- One third of a round welding table. The table is wider than the 1,500 mm cutting bed, so three equal parts are joined permanently; 75 a year.
- Datum: the table's axis and underside; angles from one joint, with the next at 120°.
- Work is held by M20 bolts at radii from 200 to 550, along lines at 0°, 60° and 120°. Bolt heads must go in from above.
- Centre: a round opening of 210 for a 25 mm thick plug.
- Underneath, welded on: a 290 hub, a rim of 1,470 outside and 10 thick, and 40 mm ribs at 30° and 90°.
- The finished table carries 5,000 kg and must be flat and true to its axis. Work is centred on it by eye.
- Spatter, arc heat and hammering.

Joints on bolt lines cost the least weld: most of each joint is slot, and only the ends near the centre and the edge are welded. So this sector has one whole slot at 60° and half a slot along each side.

The slots are 22 wide for M20 and run from radius 168 to 675. A 40 mm hole at the outer end passes a bolt's head. The edge at 762.5 leaves 85 mm of plate beyond it.

S355 plate of 30 mm is plasma cut. The face loses 3 mm once the table is welded and stress relieved, since three parts never weld up flat, and 27 remain. The joints are bevelled 17 deep from below, out to the rim's inside. Rings at radii 250, 400 and 550, half a millimetre deep, help to centre the work.

The part in CadQuery (millimetres):

```python
"""Table sector."""

import math
import cadquery as cq

sin = lambda degrees: math.sin(math.radians(degrees))
cos = lambda degrees: math.cos(math.radians(degrees))
tan = lambda degrees: math.tan(math.radians(degrees))


def polar(r, degrees):
    return r * cos(degrees), r * sin(degrees)


TABLE_D = 1525
TABLE_PLATE, TABLE_STOCK, SECTORS = 30, 3, 3  # face, edge and centre lose the stock once the table is welded
TABLE_T = TABLE_PLATE - TABLE_STOCK
SLOTS = 6
SLOT_W = 22
SLOT_FROM = 168
SLOT_TO = 675
SLOT_EYE = 40
RING_RADII, RING_W, RING_DEPTH = (250, 400, 550), 2, 0.5
CENTRE_D = 210
SKIRT_D = 1470
SKIRT_T = 10
SEAM_BEVEL, SEAM_ANGLE, SEAM_END = 17, 60, SKIRT_D / 2 - SKIRT_T  # of the butt welds between the sectors; their bevels run out under the rim
SECTOR_ANGLE = 360 / SECTORS

sector = (
    cq.Workplane("XY")
    .polyline([(0, 0)] + [polar(TABLE_D, k * SECTOR_ANGLE / 2) for k in range(3)])
    .close()
    .extrude(TABLE_T)
)
slots = (
    cq.Workplane("XY")
    .polarArray((SLOT_FROM + SLOT_TO) / 2, 0, 360, SLOTS)
    .slot2D(SLOT_TO - SLOT_FROM, SLOT_W)
    .extrude(TABLE_T)
)
eyes = (
    cq.Workplane("XY")
    .polarArray(SLOT_TO - SLOT_EYE / 2 + 2, 0, 360, SLOTS)
    .circle(SLOT_EYE / 2)  # takes a bolt's head
    .extrude(TABLE_T)
)

# The table is wider than the cutting bed and the router, so three sectors are butt welded along three of the slots
part = (
    cq.Workplane("XY")
    .circle(TABLE_D / 2)
    .circle(CENTRE_D / 2)
    .extrude(TABLE_T)
    .intersect(sector)
    .cut(slots)
    .cut(eyes)
)

for r in RING_RADII:  # rings to centre the work by
    ring = (
        cq.Workplane("XY", origin=(0, 0, TABLE_T))
        .circle(r + RING_W / 2)
        .circle(r - RING_W / 2)
        .extrude(-RING_DEPTH)
    )
    part = part.cut(ring)

reach = SEAM_BEVEL / tan(SEAM_ANGLE)
bevel = (
    cq.Workplane("YZ")
    .polyline([(-reach, 0), (reach, 0), (0, SEAM_BEVEL)])
    .close()
    .extrude(SEAM_END)
)
bevel_end = cq.Workplane(
    obj=cq.Solid.makeCone(reach, 0, SEAM_BEVEL, cq.Vector(SEAM_END, 0, 0), cq.Vector(0, 0, 1))
)
for angle in (0, SECTOR_ANGLE):
    part = part.cut(bevel.rotate((0, 0, 0), (0, 0, 1), angle))
    part = part.cut(bevel_end.rotate((0, 0, 0), (0, 0, 1), angle))

result = part
```
